- Holds a drone's rotor motor upright on the end of its arm. Datum: motor axis x = 0, arm axis z = 0, x outward.
- The arm tube, 35 mm outside and 33 mm inside, ends at x = −31.5. A vertical 3 mm dowel crosses tube and seat at x = −41.
- The motor stands at z = 4 on four M3 × 8 screws from below, on a 25 mm circle at 45°.
- Its controller is taped to one side, on a 26 × 11 mm pad.
- Two 2.8 mm power wires and a signal wire come out of the tube and turn to the controller.
- Load: 42 N up or down on the motor axis, 0.6 N m of motor torque.
- All of it lies in a fairing 74 mm across inside, with its floor at z = −24.6 and a 7 mm hole in the floor under each motor screw.
- Make 720 a year.

A round tail and a flat top suggest one piece turned from bar and then milled, here in 6061-T6. The tail is 32.8 mm across and 25 mm long, which leaves 0.1 mm of glue in the tube, and a shoulder stops it at the tube's end. The dowel's hole is reamed to 2.98 mm for a press fit, in a jig that locates on the top. So the pin sets the motor upright and backs the glue.

Beyond the tube the seat is a channel: a 3 mm top, 30 mm wide, on two 2.5 mm flanks. At its root 42 N × 30 mm makes 1.3 N m, about 6 MPa. The open underside lets a key reach the screws, which get 5 mm of thread in the motor. The flat flank is about 13 mm high, enough for the controller's pad.

The tail is bored to 30.4 mm, and a 12 mm hole in the web behind it lets the wires through. From there they turn under a flank, whose lower edge the round bar leaves at about 45°. As drawn, that edge and the hole's rim are sharp and can chafe through the insulation: both must be rounded by 0.5 mm before the seat is made.

The part in build123d (millimetres):

```python
"""Motor seat."""

import math
from build123d import *

MOTOR_R = 500
M3_CLOSE = 3.2
PIN_PRESS = 0.02  # what a dowel's hole is reamed under
JOINT_X = 189
NECK_L = 4.5
TUBE_D = 35
TUBE_L = 275
TUBE_END = JOINT_X + NECK_L + TUBE_L - MOTOR_R
MOTOR_Z, SEAT_T, SEAT_W, SEAT_TIP = 4, 3, 30, 14  # the seat is a channel that plugs into the tube and carries the motor alone
SEAT_TAIL, SEAT_TAIL_D, SEAT_BORE, SEAT_SHOULDER, SEAT_WEB = 25, 32.8, 30.4, 1.5, 2.5
CHANNEL_W, CHANNEL_R, SEAT_HOLE, SEAT_WAY, SEAT_WAY_Z = 25, 5, 10, 12, -6
SEAT_ROOT = TUBE_END + SEAT_SHOULDER
SEAT_PIN_X = -41
SEAT_PIN_D = 3
MOTOR_PCD = 25
CUT = Mode.SUBTRACT
DOWN = (Align.CENTER, Align.CENTER, Align.MAX)


def polar(radius, angle):
    return radius * math.cos(math.radians(angle)), radius * math.sin(math.radians(angle))


def bolt_circle(pcd, count=4, start=45):
    return [polar(pcd / 2, start + 360 * k / count) for k in range(count)]


def seat_lines():
    """Outside and inside of the seat as turned, as (radius, x), each from the end of its tail."""
    end, tail, bore = TUBE_END - SEAT_TAIL, SEAT_TAIL_D / 2, SEAT_BORE / 2
    outside = [(tail - 0.4, end), (tail, end + 1), (tail, TUBE_END), (TUBE_D / 2, TUBE_END), (TUBE_D / 2, SEAT_TIP)]
    return outside, [(bore, end), (bore, SEAT_ROOT - SEAT_WEB)]


outside, inside = seat_lines()
with BuildPart() as seat:
    with BuildSketch():
        with BuildLine():
            Polyline(*[(x, r) for r, x in (*outside, (0, SEAT_TIP), (0, inside[-1][1]), *inside[::-1])], close=True)
        make_face()
    revolve(axis=Axis.X)
    with BuildSketch(Plane.YZ.offset(SEAT_ROOT)):
        Circle(TUBE_D)
        with Locations((0, MOTOR_Z)):
            Rectangle(SEAT_W, TUBE_D, align=(Align.CENTER, Align.MAX), mode=CUT)
    extrude(amount=SEAT_TIP - SEAT_ROOT, mode=CUT)
    with BuildSketch(Plane.XY.offset(MOTOR_Z - SEAT_T)):
        RectangleRounded(-2 * SEAT_ROOT, CHANNEL_W, CHANNEL_R)
    extrude(amount=-TUBE_D, mode=CUT)
    with Locations((0, 0, SEAT_WAY_Z)):
        Cylinder(SEAT_WAY / 2, -SEAT_PIN_X, rotation=(0, 90, 0), align=DOWN, mode=CUT)
    with Locations((SEAT_PIN_X, 0)):
        Hole((SEAT_PIN_D - PIN_PRESS) / 2)
    Hole(SEAT_HOLE / 2)
    with Locations(*bolt_circle(MOTOR_PCD)):
        Hole(M3_CLOSE / 2)

result = seat.part
```
